Two of these gears in series slow a small motor inside each wheel drive of a toy robot, each by 3.5:1 at its input, the faster at about 4,300 rpm; with two drives a robot, 80,000 are needed a year. Each turns on a fixed 2 mm steel pin between two bosses 8.0 mm apart, and, measured from the inner boss, it is driven by a 12-tooth pinion (module 0.5, 20 degrees, profile shift +0.3) that spans -0.8 to 3.8 mm on an axis 13.5 mm away. It drives either a 42-tooth wheel at 13.5 mm centres, spanning 4.2 to 7.2 mm, or a 48-tooth wheel at 15.0 mm, spanning 3.8 to 7.8 mm, both shifted -0.3, and at stall the slower gear passes on 0.043 N m; the drive is greased and must run quietly.

The centre distances settle the teeth: 42 on the wheel and 12 on the pinion. Twelve teeth would be undercut, so the pinion is shifted by +0.3 and the wheel by -0.3, which leaves the centres standard.

Acetal suits small greased gears on a steel pin, and moulding gives both sets of teeth in one shot. The wheel is 3 mm wide and the pinion 4.6, so with the end play shared the pinion covers the full face of either driven wheel; against the inner boss it stops 0.2 mm short of the 48-tooth wheel's outer edge, which still leaves 3.8 mm in mesh. Together they are 7.6 mm long, which leaves 0.4 mm of end play. The bore is 2.1 mm.

At stall the pinion's teeth carry 0.043 / 0.003 = 14 N, about 25 MPa at the root over 3.8 mm of face, which acetal stands.

A ring 1.5 mm deep is cored out of the wheel's inner face. Web, rim and the wall under the pinion's teeth are then all close to 1.5 mm, so the gear shrinks evenly and stays round. Three gates feed the floor of that ring, where nothing rubs.

The part in FreeCAD (millimetres):

```python
"""Compound gear. z = 0 is the wheel's inner face, 0.2 mm outward of the inner boss when the end play is shared; +z points to the outer boss."""

import math
import FreeCAD as App
import Part
from FreeCAD import Vector

SKIN = 1.5
MODULE, SHIFT, BACKLASH = 0.5, 0.3, 0.07
PINION_TEETH = 12
WHEEL_TEETH = 42
WHEEL_FACE = 3
PINION_FACE = 4.6
PIN_PLAY = 0.1
GEAR_PIN = 2


def turned(*profile):
    """A body of revolution about z through the points (radius, z)."""
    points = [Vector(r, 0, z) for r, z in profile]
    face = Part.Face(Part.makePolygon(points + points[:1]))
    return face.revolve(Vector(0, 0, 0), Vector(0, 0, 1), 360)


def prism(face, root, tip):
    """A face of the XY plane, drawn from z = root to z = tip."""
    return face.translated(Vector(0, 0, root)).extrude(Vector(0, 0, tip - root))


def gear(teeth, module, shift=0):
    """An involute spur gear's face, 20 degrees, with a tooth along +x."""
    angle, pitch_r = math.radians(20), module * teeth / 2
    base, root, tip = pitch_r * math.cos(angle), pitch_r - module * (1.25 - shift), pitch_r + module * (1 + shift)

    def involute(r):
        lean = math.acos(min(base / r, 1))
        return math.tan(lean) - lean

    def half(r):
        return (math.pi / 2 + 2 * shift * math.tan(angle) - BACKLASH) / teeth + involute(pitch_r) - involute(r)

    def point(k, r, side):
        turn = 2 * math.pi * k / teeth + side * half(r)
        return Vector(r * math.cos(turn), r * math.sin(turn), 0)

    start = max(base, root)
    flank = [start, (start + tip) / 2, tip]
    edges = []
    for k in range(teeth):
        if base > root:
            edges.append(Part.makeLine(point(k, root, -1), point(k, base, -1)))
        edges.append(Part.Arc(*[point(k, r, -1) for r in flank]).toShape())
        edges.append(Part.makeLine(point(k, tip, -1), point(k, tip, 1)))
        edges.append(Part.Arc(*[point(k, r, 1) for r in reversed(flank)]).toShape())
        if base > root:
            edges.append(Part.makeLine(point(k, base, 1), point(k, root, 1)))
        edges.append(Part.makeLine(point(k, root, 1), point(k + 1, root, -1)))
    return Part.Face(Part.Wire(edges))


def bearing(d, mouth, end):
    """A plain bore, d across at its end, with a lead-in at its mouth."""
    lead = math.copysign(0.3, end - mouth)
    return turned((0, mouth), (d / 2 + 0.3, mouth), (d / 2, mouth + lead), (d / 2, end), (0, end))


def gear_relief(hub, rim, face, web):
    """The ring that is cored out of a gear's inner face."""
    return turned((hub / 2 - 0.05, 0), (rim / 2 + 0.05, 0), (rim / 2, face - web), (hub / 2, face - web))


wheel = prism(gear(WHEEL_TEETH, MODULE, -SHIFT), 0, WHEEL_FACE)
wheel = wheel.fuse(prism(gear(PINION_TEETH, MODULE, SHIFT), WHEEL_FACE, WHEEL_FACE + PINION_FACE)).removeSplitter()
wheel = wheel.cut(gear_relief(5.4, MODULE * WHEEL_TEETH - 4.6, WHEEL_FACE, SKIN))
wheel = wheel.cut(bearing(GEAR_PIN + PIN_PLAY, 0, WHEEL_FACE + PINION_FACE))

result = wheel
Part.show(result)
```
